- Carries two electronic units in the nose of a small aircraft.
- Datum: midpoint between two screw seats, which are 114 mm apart across the aircraft; each takes a 2.9 mm tapping screw from above.
- Each seat is 14 mm square and ends at an upright face, 66 mm from the middle.
- Video transmitter: 46 wide, 50 long, 64 g, centred 2 mm aft of the datum. Airspeed sensor: 20 wide, 22 long, 6 g, centred 38 mm to port and 14 mm forward. Both are held by double-sided tape.
- A hard landing gives 10 g, so about 7 N from the units.
- The shelf comes out with the units on it. Dry, 0 to 40 °C.
- 200 needed a year.

Seven newtons over a 114 mm span is a small load, so this can be a flat plate. I cut it from 3 mm plywood by laser: light, stiff enough without folded edges, a good surface for tape, and no tool to pay for.

The plate is 126 mm wide, which leaves 3 mm to the upright face at each end and covers 11 mm of each seat. Its 56 mm length takes in both units: the transmitter ends 1 mm inside the aft edge and the sensor 3 mm inside the front one. Corners have a 10 mm radius.

Two 3.2 mm holes take the screws, so the shelf lifts out with the units still taped down. A 24 × 28 mm window in the middle lies wholly under the transmitter and leaves it 11 mm of taped land on each side.

The model, in build123d:

```python
"""Nose shelf. x runs to port, y aft and z up from the seats; the midpoint between the screw seats lies at y = SHELF_Y, not at the origin."""

from build123d import *

SIDES = (1, -1)  # port, starboard
PLY = 3
SHELF_Y = 149
SHELF_SCREW_X = 57
CUT = Mode.SUBTRACT


def holes(centres, d):
    """Round holes in the sketch at hand."""
    with Locations(*centres):
        Circle(d / 2, mode=CUT)


def window(x0, x1, y0, y1, radius, mode=CUT):
    """A rounded rectangle in the sketch at hand."""
    with Locations(((x0 + x1) / 2, (y0 + y1) / 2)):
        RectangleRounded(x1 - x0, y1 - y0, radius, mode=mode) if radius else Rectangle(x1 - x0, y1 - y0, mode=mode)


with BuildPart() as plate:
    with BuildSketch():
        window(-SHELF_SCREW_X - 6, SHELF_SCREW_X + 6, SHELF_Y - 28, SHELF_Y + 28, 10, Mode.ADD)
        window(-12, 12, SHELF_Y - 14, SHELF_Y + 14, 5)
        holes([(s * SHELF_SCREW_X, SHELF_Y) for s in SIDES], 3.2)
    extrude(amount=PLY)

result = plate.part
```
